A 44 kg machine is lifted by a bow handle on its sloping hull. The hull's skin is only 2 mm thick, so the load has to reach the frame another way: by a pair of these parts, one beside each handle boss.

Measured forward from the frame's upright front wall, and down from the deck's underside:

- The wall has a slot 20.4 mm high and 3.4 mm wide, centred 60 mm down and 48.5 mm from the middle plane.
- The deck reaches 176 mm forward at this place.
- The skin falls from the deck's edge at about 35.5°.
- The boss is 20 mm across and 60 mm from the middle plane. It enters the skin, to which it is welded, 250 mm forward and about 50 mm down, leans with the skin's normal, and ends about 228 mm forward and 79 mm down.
- Load: 215 N upward at the boss.
- Deck and wall are joined by a weld in their corner.
- 400 a year.

The part is a cantilever that also hangs under the deck, so a flat plate on edge suits it: 3 mm aluminium 5052, laser cut and welded to wall, deck and boss.

At 48.5 mm from the middle plane its outer face just touches the boss, which makes a straight weld possible. A depth of 89 mm covers the boss down to its lower end. The length of 280 mm carries the plate past it.

If the wall end took everything, 215 N x 250 mm = 54 Nm on 81 mm of depth would give 16 MPa.

The top edge follows the deck from the wall's corner cut to 168 mm forward, a length of 160 mm, and then slopes down to the front end, staying clear of the skin, so the plate itself puts no lifting force into the 2 mm sheet there. The boss's own weld to the skin still passes some of the load into it.

A tab 20 mm high and 2.5 mm long sets the height in the wall. The inner top corner is cut off by 8 mm, to clear the weld between deck and wall.

The part in build123d (millimetres):

```python
"""Handle rib. Runs from the front wall, under the deck and clear of the hull's skin, to a handle boss."""

from build123d import *

PLATE_T = 3  # deck, front wall and ribs
TAB_W = 20
TAB_H = 2.5
RIB_TAB = 60  # so far under the deck each rib has a tab in its wall
RIB_NOTCH = 8
HANDLE_RIB_H = 89
HANDLE_RIB_TOP = 168
HANDLE_RIB_L = 280


def outline(points, plane=Plane.XZ):
    """A closed polygon on that plane, to extrude or revolve."""
    area = sum(a[0] * b[1] - a[1] * b[0] for a, b in zip(points, [*points[1:], points[0]]))
    return plane * Face(Wire.make_polygon(points if area > 0 else points[::-1]))


RIB_ROOT = [(RIB_NOTCH, 0), (0, -RIB_NOTCH), *[(x, side * TAB_W / 2 - RIB_TAB) for x, side in ((0, 1), (-TAB_H, 1), (-TAB_H, -1), (0, -1))]]
HANDLE_RIB_OUTLINE = [*RIB_ROOT, (0, -HANDLE_RIB_H), (HANDLE_RIB_L, -HANDLE_RIB_H), (HANDLE_RIB_L, RIB_NOTCH - HANDLE_RIB_H), (HANDLE_RIB_TOP, 0)]

with BuildPart() as rib:
    extrude(outline(HANDLE_RIB_OUTLINE), amount=PLATE_T / 2, both=True)

result = rib.part
```
